Behind the nose of a patrol robot sit two ultrasonic rangers and a loudspeaker. They need one common carrier that goes on before the nose does.

Positions are from the robot's centre line, and heights from the ground:
- supports: two spacers with M4 threads and flat front ends, 46 mm either side, 344 mm high;
- the nose's own spacers: four, 8 mm across flats, which run on forward past the carrier, 46 mm either side, 278 and 368 mm high;
- rangers: M18 x 1 threaded tubes, 40 g each, 107 mm either side, 289 mm high, pointing straight ahead. Each is held by two nuts, 22 mm across flats, so that its reach can be set;
- speaker: 44 mm square, on the centre line at 314 mm, with two M4 screws 27 mm either side and a cable at the back.

A ranger may be pushed with 20 N during cleaning and should hardly move. Splashes reach this space. 200 a year.

All the interfaces face forward in one plane, so a flat plate does the job: 3 mm 5052 sheet, laser-cut and powder-coated, with no bends.

Two 18.4 mm holes take the rangers. The plate leaves 16 mm from each ranger's centre to the outer and lower edges, which covers the nut's corners at 12.7 mm. Two 4.5 mm holes fit the spacers. An 8 mm hole passes the speaker's cable, and 5.4 mm holes at either side take clinch nuts, so the speaker goes on from the front without anyone holding a nut behind it.

The thickness comes from the 20 N push. A ranger hangs 82 mm from its nearest support. Taken as a strip 40 mm wide, 3 mm sheet gives way by about 0.6 mm.

The outline is 246 mm wide and tapers toward the supports, with rounded outer corners. Between the rangers its lower edge rises to 289 mm, which clears the nose's lower spacers by 6 mm.

CAD program (build123d, mm):

```python
"""Sensor plate."""

import math
from build123d import *

CUT = Mode.SUBTRACT
X, Y, Z = Vector(1, 0, 0), Vector(0, 1, 0), Vector(0, 0, 1)
BOTH = (-1, 1)
CLEAR = {3: 3.4, 4: 4.5, 5: 5.5, 6: 6.6, 8: 8.4}
CLINCH_HOLE = 5.4
SENSOR_POST = (46, 344)
SENSOR_AT = (107, 289)
SPEAKER_Z = 314
SPEAKER = (44, 44, 22)


def outline(corners):
    """A sketch through corners (u, v) or (u, v, radius); radii that would overlap share their side."""
    points, count = [Vector(c[:2]) for c in corners], len(corners)
    sides = [points[(k + 1) % count] - p for k, p in enumerate(points)]
    need = [c[2] * math.tan(math.radians(sides[k - 1].get_angle(sides[k])) / 2) if len(c) > 2 else 0 for k, c in enumerate(corners)]
    room = [min(1, side.length / (need[k] + need[(k + 1) % count] + 1e-12)) for k, side in enumerate(sides)]
    back = [need[k] * min(room[k - 1], room[k]) for k in range(count)]
    ends = [(p - sides[k - 1].normalized() * back[k], p + sides[k].normalized() * back[k]) for k, p in enumerate(points)]
    with BuildSketch() as sketch:
        with BuildLine():
            for k, (start, end) in enumerate(ends):
                if (start - ends[k - 1][1]).length > 1e-6:
                    Line(ends[k - 1][1], start)
                if back[k]:
                    TangentArc(start, end, tangent=sides[k - 1])
        make_face()
    return sketch.sketch


def mirrored(half):
    """The whole outline from the half that starts and ends on u = 0."""
    kept = [c for c, beside in zip(half, [half[1], *half[1:-1], half[-2]]) if c[0] or c[1] != beside[1]]
    return kept + [(-c[0], *c[1:]) for c in reversed(half) if c[0]]


def prism(axis, corners, start, end, mode=Mode.ADD):
    """Extrudes an outline in (y, z) along "x", in (x, z) along "y", or in (x, y) along "z"."""
    plane, way = {"x": (Plane.YZ, X), "y": (Plane.XZ, Y), "z": (Plane.XY, Z)}[axis]
    extrude(Pos(way * start) * (plane * outline(corners)), end - start, dir=way, mode=mode)


def bosses(d, points, way, length, mode=Mode.ADD):
    with Locations([Plane(Vector(p), z_dir=way) for p in points]):
        Cylinder(d / 2, length, align=(Align.CENTER, Align.CENTER, Align.MIN), mode=mode)


def holes(d, points, way, depth):
    bosses(d, points, way, depth, CUT)


def ear_screws(middle, size):
    return [(middle[0], middle[1] + s * (size[1] / 2 + 5)) for s in BOTH]


(x, z), top = SENSOR_AT, SENSOR_POST[1] + 9
with BuildPart() as part:
    prism("y", mirrored([(0, z), (x - 28, z, 4), (x - 14, z - 16, 6), (x + 16, z - 16, 8), (x + 16, z + 14, 8), (SENSOR_POST[0] + 9, top, 8), (0, top)]), -3, 0)
    holes(18.4, [(s * x, 0, z) for s in BOTH], -Y, 3)
    holes(CLEAR[4], [(s * SENSOR_POST[0], 0, SENSOR_POST[1]) for s in BOTH], -Y, 3)
    holes(8, [(0, 0, SPEAKER_Z)], -Y, 3)
    holes(CLINCH_HOLE, [(u, 0, SPEAKER_Z) for _, u in ear_screws((0, 0), SPEAKER)], -Y, 3)

result = part.part
```
